- A toy quadcopter should look as if it had a camera in its nose. This part is that dummy lens, with no optics behind it.
- Datum: the lens's axis, which lies level in the seam between an upper and a lower shell, and the plane where the nose opening begins inside.
- Each shell has half of a round opening, 10.7 mm in diameter, that runs forward from the datum plane to the outside of the nose. That lies 4.5 mm ahead of the plane at the seam, and slopes back above and below it.
- Behind the opening, ribs in both shells leave a gap across the axis. It runs from 0.15 mm ahead of the datum plane to 1.15 mm behind it at the seam, and narrows slightly away from it.
- The part is laid in the lower shell, and the upper one closes over it. It must then stay in without anything added.
- The front rotors' guards reach over 80 mm further forward and meet a wall first, but a thin chair leg or a corner can come in between them and strike the lens. Mass counts, as it sits far from the aircraft's middle.
- One per aircraft, 100,000 a year.

Two half openings and a rib gap suggest a flanged cup, trapped as the shells close. The barrel is 10.6 mm across, which leaves 0.05 mm all round. The flange is 12.4 mm across and 1 mm thick, so it overlaps the opening by 0.85 mm and cannot be pulled out forward. A knock from the front pushes it back onto the rear ribs.

The look comes from the front face alone: a raised ring, a sloping step down to a slightly domed eye of 6.6 mm, and a 1 mm pupil sunk in its middle. The barrel is 5.9 mm long, so the ring stands 1.4 mm proud of the nose at the seam, and more above and below.

I mould it in ABS, which copies such small steps sharply. The inside is a plain open cup with side walls of about 1 mm, to save mass and keep sink marks on the face small. The raised ring is still about 1.7 mm thick, so it can sink slightly. The barrel tapers by 0.7 degrees toward the front so that it leaves the mould.

The part in build123d (millimetres):

```python
"""Nose lens. A dummy lens. Its axis is z, and its flange's front face lies at 0."""

import math
from build123d import *

STIFF_WALL = 1  # of the small ABS pieces
DRAFT = 0.7
ROOT_R = 0.3  # of inside corners
LENS_D, LENS_Y, LENS_EYE_D, LENS_PUPIL_D = 10.6, -43.5, 6.6, 1
LENS_FLANGE_D, LENS_FLANGE_Y = 12.4, -37.6


def tan(degrees):
    return math.tan(math.radians(degrees))


def rounded_path(*corners):
    """Straight runs through (point, radius), with an arc at each inner corner."""
    edges, last = [], corners[0][0]
    for (a, _), (b, radius), (c, _) in zip(corners, corners[1:], corners[2:]):
        come, go = (b - a).normalized(), (c - b).normalized()
        cut = radius * tan(come.get_angle(go) / 2)
        if (b - come * cut - last).length > 1e-4:
            edges.append(Edge.make_line(last, b - come * cut))
        last = b + go * cut
        if radius:
            edges.append(Edge.make_tangent_arc(b - come * cut, come, last))
    if (corners[-1][0] - last).length > 1e-4:
        edges.append(Edge.make_line(last, corners[-1][0]))
    return Wire(edges)


def rounded_face(*corners):
    """A closed outline through (point, radius), facing up."""
    corners = [(Vector(p), radius) for p, radius in corners]
    start = ((corners[0][0] + corners[-1][0]) / 2, 0)
    face = Face(rounded_path(start, *corners, start))
    return face if face.normal_at().Z > 0 else Face(rounded_path(start, *corners[::-1], start))


def turned(*corners, arc=360):
    """A solid of revolution about z through (radius, height) or (radius, height, corner radius)."""
    face = rounded_face(*[(c[:2], c[2] if len(c) > 2 else 0) for c in corners])
    return Solid.revolve(Plane.XZ * face, arc, Axis.Z)


long, r, eye = LENS_FLANGE_Y - LENS_Y, LENS_D / 2, LENS_EYE_D / 2
front = r - long * tan(DRAFT)
with BuildPart() as part:
    add(turned(
        (0, long - 0.65), (LENS_PUPIL_D / 2 - 0.1, long - 0.65), (LENS_PUPIL_D / 2, long - 0.4), (eye - 0.5, long - 0.55, 2), (eye, long - 0.7), (eye + 0.7, long), (front, long, 0.5), (r, 0),
        (LENS_FLANGE_D / 2, 0), (LENS_FLANGE_D / 2, -STIFF_WALL), (r - STIFF_WALL, -STIFF_WALL), (front - STIFF_WALL, long - 1.7, ROOT_R), (0, long - 1.5),
    ))

result = part.part
```
